Technicians draw a 1 kg module out of a rack by this piece, with up to 150 N straight back. It sits on a flat panel (x = 0, x outward; y from the case's left side, z from its underside) and is held by two 2.2 mm tapping screws, 9.5 long, that come through the 0.8 panel from behind at y/z 35.5/18 and 83.1/18. Between them a fan blows out at y 40.5-80.5, with screw heads up to 4.6 out; a cord recess lies left of y 30.5, a lamp must stay visible above z 26.7, and the case ends at y 86.4. It may stand out 35 mm and has to take two fingers. Yearly need: 100,000.

A moulded loop in black PA6-GF30 V0 can be kind to fingers and takes the screws directly. Square edges would bite into them at 150 N, so the bar's long edges have a 0.5 mm radius, which runs on round the corners and along the legs to x 14. It stands out 29.5 mm, and its opening is 34.6 mm wide with about 16 mm clear of the fan's screw heads.

The bar is 8.6 × 4.6 mm, hollowed from both faces to a 1.6 mm web with 1.4 mm rims and cross ribs, so the walls stay even. Taken as a simple beam under 150 N it sees about 36 MPa.

The right leg jogs outward to a foot beside the fan. The screws sit 2.8 mm below the line of pull, so the loop tries to tip. Gussets reach down to z 9.5 and bear on the panel, which keeps the busier screw to about 106 N. Each screw bites 8.7 mm deep in a 1.85 mm pilot hole. The right hole ends under the foot's sloping outer shoulder, which runs from x 9 to 11.5 and leaves about 1.4 mm over it; a shoulder 1.5 mm nearer the panel would leave only about 0.25 mm, too thin to mould. The outside has 1° of draft and the pockets 2°. The bosses' outer end faces have 1° too: they stand 3.5 mm high along the mould's opening and would drag without it.

The model, in FreeCAD:

```python
"""Handle. z = 0 is the middle of the loop, 20.8 above the case's underside; x and y are the brief's."""

import math

import FreeCAD as App
import Part
from FreeCAD import Vector

W = 86.4
FAN = 40
FAN_Y = 60.5
HANDLE_Z, HANDLE_T, HANDLE_OUT, HANDLE_Y, HANDLE_BAR = 20.8, 4.6, 29.5, (31.8, 83.6), 8.6
HANDLE_RIM, HANDLE_WEB, HANDLE_RIB, HANDLE_PILOT, HANDLE_PILOT_L, PIN_DRAFT = 1.4, 1.6, 1.2, 1.85, 9.3, 0.6
HANDLE_SCREWS = [(35.5, 18), (83.1, 18)]  # y, z; from behind the panel
HANDLE_BOSS, HANDLE_HEEL = 10.5, 9.5  # length of the screw bosses; z down to which their gussets bear on the panel
HANDLE_ROUND, HANDLE_GRIP = 0.5, 14  # radius of the long edges, for the fingers; x from which they have it


def side(y, *points):
    """A prism with this outline in x and z, from y to beyond the far end."""
    corners = [Vector(u, y, v) for u, v in points]
    return Part.Face(Part.makePolygon(corners + corners[:1])).extrude(Vector(0, W + 1 - y, 0))


def span(u0, u1, v0, v1, r=0):
    """The corners of a rectangle between these coordinates."""
    corners = [(u0, v0), (u1, v0), (u1, v1), (u0, v1)]
    return [(u, v, r) if r else (u, v) for u, v in corners]


def rib(u, v, length, angle):
    """The corners of a rib centred on (u, v)."""
    c, s = math.cos(math.radians(angle)), math.sin(math.radians(angle))
    a, b = length / 2, HANDLE_RIB / 2
    return [(u + i * a * c - j * b * s, v + i * a * s + j * b * c) for i, j in ((-1, -1), (1, -1), (1, 1), (-1, 1))]


def outline(corners, inset=0, z=0):
    """A closed wire through anticlockwise corners (u, v) or (u, v, radius), moved inwards by inset."""
    points = [Vector(c[0], c[1], z) for c in corners]
    bends = []
    for i, c in enumerate(corners):
        a = (points[i] - points[i - 1]).normalize()
        b = (points[(i + 1) % len(points)] - points[i]).normalize()
        turn = a.x * b.y - a.y * b.x  # negative at an inner corner
        corner = points[i] + (b - a) * (inset / turn)
        if len(c) == 3:
            r = c[2] - math.copysign(inset, turn * inset) * (1 if inset >= 0 else -1) if inset else c[2]
            r = c[2] - inset if turn > 0 else c[2] + inset
            length = r * abs(turn) / (1 + a.dot(b))
            centre = corner + (b - a) * (r / abs(turn))
            middle_of_arc = centre + (corner - centre).normalize() * r
            bends.append((corner - a * length, middle_of_arc, corner + b * length))
        else:
            bends.append((corner, None, corner))
    edges = []
    for i, (start, through, end) in enumerate(bends):
        if through is not None:
            edges.append(Part.Arc(start, through, end).toShape())
        edges.append(Part.LineSegment(end, bends[(i + 1) % len(bends)][0]).toShape())
    return Part.Wire(edges)


def tapered(corners, z, height, angle, inset=0):
    """A solid from z to z + height that narrows by angle on every side."""
    narrowing = abs(height) * math.tan(math.radians(angle))
    return Part.makeLoft([outline(corners, inset, z), outline(corners, inset + narrowing, z + height)], True, True)


near, far, out, bar, half = *HANDLE_Y, HANDLE_OUT, HANDLE_BAR, HANDLE_T / 2
middle, foot, drop = (near + far) / 2, FAN_Y + FAN / 2 - 0.3, HANDLE_SCREWS[0][1] - HANDLE_Z
deep, step, heel = half - HANDLE_WEB / 2, 1.5, HANDLE_HEEL - HANDLE_Z
plan = [(-1, near), (out, near, 13), (out, far, 13), (11.5, far, 1.5), (9, W, 2), (-1, W), (-1, foot), (4, foot, 1),
        (8.5, far - bar, 2), (out - bar, far - bar, 5), (out - bar, near + bar, 5), (-1, near + bar)]
ribs = [rib(out - bar / 2, middle + dy, bar, 0) for dy in (-9.2, 0, 9.2)] + [
    rib(out - 7, near + 7, 14, -45),
    rib(out - 7, far - 7, 14, 45),
]


def pockets(z, height, walls):
    """The pockets inside the rim, between these walls."""
    room = tapered(plan, z, height, 2, HANDLE_RIM)
    return room.cut([tapered(wall, z, height, -2) for wall in walls])


# the loop, with a screw boss and its gusset under each end
height = Part.makeBox(out, W + 1, HANDLE_T, Vector(0, 0, -half))
ends = [
    [(y - 3.8, 0), (y - 3.6, drop - 3, 2.5), (y + 3.6, drop - 3, 2.5), (y + 3.8, 0)]
    for y, _ in HANDLE_SCREWS
] + [
    [(y - 2, 0), (y - 1.6, heel, 0.8), (y + 1.6, heel, 0.8), (y + 2, 0)]
    for y in (near + 2, HANDLE_SCREWS[1][0])
]
past = side(  # the room past the bosses; it leans by 1 degree, the draft of their end faces
    1,
    (HANDLE_BOSS - 0.175, drop - 13), (HANDLE_BOSS + 2, drop - 13),
    (HANDLE_BOSS + 2, drop + 7), (HANDLE_BOSS + 0.175, drop + 7),
)
for end in ends:
    boss = Part.Face(outline(end)).extrude(Vector(0, 0, HANDLE_BOSS + 1))
    boss = boss.rotated(Vector(0, 0, 0), Vector(1, 1, 1), 120)  # x, y, z become y, z, x
    height = height.fuse(boss.cut(past))
height = height.cut(side(1, (1.5, heel), (HANDLE_BOSS, heel), (HANDLE_BOSS, drop - 3)))
height = height.fuse(  # the far foot stands a little higher
    side(far - bar, (0, 0), (7.2, 0), (7, half + step), (0, half + step))
).removeSplitter()

handle = tapered(plan, 0, 1 - heel, 1)
handle = handle.fuse(handle.mirror(Vector(0, 0, 0), Vector(0, 0, 1)))
handle = handle.common(height).removeSplitter()

# the bar, its corners and the outer part of the legs are rounded by themselves, then joined on again
room = Part.makeBox(out, W + 1, 2 * HANDLE_T, Vector(HANDLE_GRIP, 0, -HANDLE_T))
grip = handle.common(room).removeSplitter()
long_edges = [
    e for e in grip.Edges
    if e.CenterOfMass.x > HANDLE_GRIP + 0.01 and all(abs(abs(v.Z) - half) < 0.001 for v in e.Vertexes)
    and abs(abs(e.CenterOfMass.z) - half) < 0.001
]
grip = grip.makeFillet(HANDLE_ROUND, long_edges)
handle = handle.cut(room).fuse(grip).removeSplitter()
handle = handle.cut(
    pockets(half, -deep, ribs + [
        span(-2, HANDLE_RIM, 0, middle),
        span(-2, 9.5, middle, W),
        span(11, 11 + HANDLE_RIB, 0, middle),
    ])
)
handle = handle.cut(
    tapered(span(HANDLE_RIM, 5.8, foot + HANDLE_RIM, W - HANDLE_RIM, 0.5), half + step, -half - step, 2)
)
handle = handle.cut(pockets(-half, deep, ribs + [span(-2, 11 + HANDLE_RIB, 0, W)]))
for y, z in HANDLE_SCREWS:  # pilot holes
    r = HANDLE_PILOT / 2
    tip = r - HANDLE_PILOT_L * math.tan(math.radians(PIN_DRAFT))
    handle = handle.cut(Part.makeCone(r, tip, HANDLE_PILOT_L, Vector(0, y, drop), Vector(1, 0, 0)))

result = handle.removeSplitter()
Part.show(result)
```
